On the 38° climb of an offcut conveyor the belt needs a surface to slide on. The belt is 500 mm wide and runs at 0.4 m/s for whole shifts, dry and in paper dust. It carries up to 10 kg, which presses on the bed with 98 × cos 38° = 77 N.

The bed hangs between two cross members whose facing sides are 408 mm apart. The M8 screws in the members' ends stand in 9 mm holes, so until they are tight each member can shift 0.5 mm either way. Take the belt's underside and the machine's centre line as datum: each member has M5 threads 22 mm down, at 0 and ±200 mm. Nothing may stand proud of the sliding surface, and the belt must not meet a cut edge.

Stud ends on the frame stand 252.5 mm from the centre line on both sides. The returning belt passes at least 50 mm below the upper one. A stiffening rib will be welded across underneath, near the middle. We build 150 machines a year with one bed each.

The bed is a shallow pan in 1.2 mm stainless 304, laser-cut and folded down on all four sides. The belt slides on bare metal, so there is no coating to wear through, and the rib can be welded on.

The top measures 408 × 500 mm: it fills the space between the cross members and supports nearly the belt's full width. It has no play there, so the members' end screws are tightened only after the bed's own screws have drawn the members up to its flanges. At the sides it stays 2.5 mm clear of the stud ends. Each fold has an outside radius of 2.4 mm, so the belt runs on and off over a rounded edge. The folds run on to the flat sheet's very corners, 247.6 mm from the centre line. If they stopped 2.4 mm sooner, the belt would meet 2.4 mm of the sheet's cut edge at each corner, which the brief forbids. Beyond the corners the side folds curve down, away from the belt. Their ends start level with the sliding surface, so the drawing calls for the ends of all folds to be deburred and polished.

The flanges are 32 mm deep. They stiffen the edges, leave 10 mm of sheet below the screw line, and end at least 18 mm above the returning belt. Three 5.5 mm holes in each end flange take the M5 screws, so no screw head lies in the sliding surface. The flanges stop 2.4 mm short of the corners, so the pan folds without corner welds.

CAD program (build123d, mm):

```python
"""Incline bed."""

from math import cos, radians, sin, tan
from build123d import *

CLEAR = {3: 3.4, 4: 4.5, 5: 5.5, 6: 6.6, 8: 9}
SHEET = 1.5  # only the default of the functions below; the bed doesn't use it
LIGHT_SHEET = 1.2  # the bed's sheet; its inside bend radius is one thickness
BELT_W = 500
BELT_T = 2
MEMBER_S = (60, 484)
MEMBER_W = 16
RAIL_H = 48
MEMBER_DROP = RAIL_H / 2
INCLINE_BED_FLANGE = 32
BED_SCREW_Y = (-200, 0, 200)


def setback(angle, t=SHEET, r=SHEET):
    """From the outside corner of a fold to where its radius starts."""
    return (r + t) * tan(radians(angle / 2))


def wall_face(y, z, heading):
    """The outside face of a flange that runs along x and starts at the corner y, z."""
    return Plane((0, y, z), (1, 0, 0), (0, -sin(radians(heading)), cos(radians(heading))))


def flange(face, outline, t=SHEET):
    with BuildSketch(face) as blank:
        Polygon(*outline, align=None)
    extrude(blank.sketch, t, dir=face.z_dir)


def fold(face, at, ends, angle, t=SHEET, r=SHEET):
    """The bend that carries on from a flange's edge."""
    edge = Plane(face.from_local_coords((sum(ends) / 2, at, t / 2)), face.x_dir, face.y_dir)
    with BuildSketch(edge) as section:
        Rectangle(ends[1] - ends[0], t)
    revolve(section.sketch, Axis(face.from_local_coords((0, at, r + t)), face.x_dir), angle)


def drill(face, points, d, depth=SHEET):
    """Holes from a plane along its normal, or against it if the depth is negative."""
    with BuildSketch(face) as holes:
        with Locations(*points):
            Circle(d / 2)
    extrude(holes.sketch, depth, dir=face.z_dir, mode=Mode.SUBTRACT)


HANGING = (Align.CENTER, Align.CENTER, Align.MAX)
members = MEMBER_S
depth = INCLINE_BED_FLANGE
t = LIGHT_SHEET

length, back = members[1] - members[0] - MEMBER_W, setback(90, t, t)
with BuildPart() as bed:
    Box(length - 2 * back, BELT_W - 2 * back, t, align=HANGING)
    for turn, reach, width in ((0, BELT_W, length), (90, length, BELT_W), (180, BELT_W, length), (270, length, BELT_W)):
        half = width / 2 - back  # the folds meet at the corners, so that the belt finds no cut edge of the flat sheet
        top = Plane(Rot(Z=turn) * wall_face(0, 0, 180).location)
        skirt = Plane(Rot(Z=turn) * wall_face(-reach / 2, 0, 270).location)
        fold(top, reach / 2 - back, (-half, half), 90, t, t)
        flange(skirt, [(-half, back), (half, back), (half, depth), (-half, depth)], t)
        if turn % 180:
            drill(skirt, [(y, MEMBER_DROP - BELT_T) for y in BED_SCREW_Y], CLEAR[5], t)

result = bed.part
```
